A stepper drives a ball screw in line through a flexible coupling. This part joins motor to axis and keeps the two shafts on one line; 100 a year.

Distances are from the drive plate's outer face, along the screw.
- Drive plate: a 26 mm recess, 2.5 mm deep, centred on the screw; M4 threads on a 47.14 mm square.
- Screw: its 8 mm end stands 12 mm out.
- Coupling: 20 mm across, from 4 to 29 mm. It grips 8 mm of each shaft. Its set screws are at 8 and 25 mm and are tightened from one side, after the motor is on.
- Motor: NEMA 23 face, 57 mm square, holes on the same 47.14 mm square, pilot 38.1 mm and 1.6 mm high, shaft 21 mm long. Holding torque is 1.2 N m; it weighs 0.76 kg.

It sits under the machine's deck, dry and out of sight.

The shafts set the length. The coupling ends at 29 mm and takes 8 mm of the motor's 21 mm shaft, so the motor's face stands at 29 - 8 + 21 = 42 mm.

It is milled from an aluminium block, 56 x 55 mm. On one side a spigot, 26 mm across and 2 mm long with 0.02 mm of play, centres it in the plate. On the other a 38.1 mm bore takes the motor's pilot. The bore runs 39 mm deep and gives the coupling room. A 22 mm hole through the last 3 mm and the spigot passes the coupling's 20 mm.

Four 4.5 mm holes run the full length, so long M4 screws clamp motor and housing to the plate together. Outside two of them only 1.2 mm of wall is left, which is enough because the screws only press lengthwise. Two 8 mm holes in one side, at 8 and 25 mm, let the key reach the set screws.

The part in build123d (millimetres):

```python
"""Coupling housing. Its spigot in the Y drive plate centres the NEMA 23 face on the ball screw; a key reaches the coupling from the side. z = 0 is the drive plate's outer face, and the motor lies toward -z"""

from build123d import *

X = Vector(1, 0, 0)
Z = Vector(0, 0, 1)
SIDES = (-1, 1)
HIGH = (Align.CENTER, Align.CENTER, Align.MAX)
CLEAR = {3: 3.4, 4: 4.5, 5: 5.5, 6: 6.6, 8: 9}
LEAD_IN = 0.5
SCREW_W = 27
COVER_W = 55
STEP_V = 28
SLIDE_FIT = 0.02
NEMA_23 = (57, 47.14, 38.1)
Y_MOTOR_SHAFT = 21
COUPLING_D = 20
COUPLING_L = 25
COUPLING_GAP, COUPLING_HUB = 4, 8  # each shaft ends in its hub, short of the cuts
COUPLING_SCREWS = (COUPLING_HUB / 2, COUPLING_L - COUPLING_HUB / 2)
LANTERN_L, REGISTER_D, REGISTER_L = COUPLING_GAP + COUPLING_L - COUPLING_HUB + Y_MOTOR_SHAFT, 26, 2


def at_z(points, z):
    return [(x, y, z) for x, y in points]


def square(side, a=0, b=0):
    return [(a + sa * side / 2, b + sb * side / 2) for sa in SIDES for sb in SIDES]


def facing(points, out):
    """Places at the points whose z looks out of the work."""
    return [Plane(Vector(p), z_dir=out).location for p in points]


def slab(x0, x1, y0, y1, z0, z1, mode=Mode.ADD):
    with Locations(((x0 + x1) / 2, (y0 + y1) / 2, (z0 + z1) / 2)):
        Box(abs(x1 - x0), abs(y1 - y0), abs(z1 - z0), mode=mode)


def drilled(points, out, d, depth):
    with Locations(*facing(points, out)):
        Cylinder(d / 2, depth, align=HIGH, mode=Mode.SUBTRACT)


def coned(points, out, d, mouth):
    with Locations(*facing(points, out)):
        Cone(d / 2, mouth / 2, (mouth - d) / 2, align=HIGH, mode=Mode.SUBTRACT)


def seat(points, out, d, depth):
    """A bore with its lead-in."""
    drilled(points, out, d, depth)
    coned(points, out, d, d + 2 * LEAD_IN)


def rod(d, z0, z1, mode=Mode.ADD):
    with Locations((0, 0, (z0 + z1) / 2)):
        Cylinder(d / 2, abs(z1 - z0), mode=mode)


with BuildPart() as housing:
    slab(-STEP_V, STEP_V, -SCREW_W, COVER_W - SCREW_W, -LANTERN_L, 0)
    rod(REGISTER_D - SLIDE_FIT, 0, REGISTER_L)
    seat([(0, 0, -LANTERN_L)], -Z, NEMA_23[2], LANTERN_L - 3)
    drilled([(0, 0, REGISTER_L)], Z, COUPLING_D + 2, LANTERN_L)
    drilled(at_z(square(NEMA_23[1]), 0), Z, CLEAR[4], LANTERN_L)
    drilled([(STEP_V, 0, -COUPLING_GAP - z) for z in COUPLING_SCREWS], X, 8, 12)

result = housing.part
```
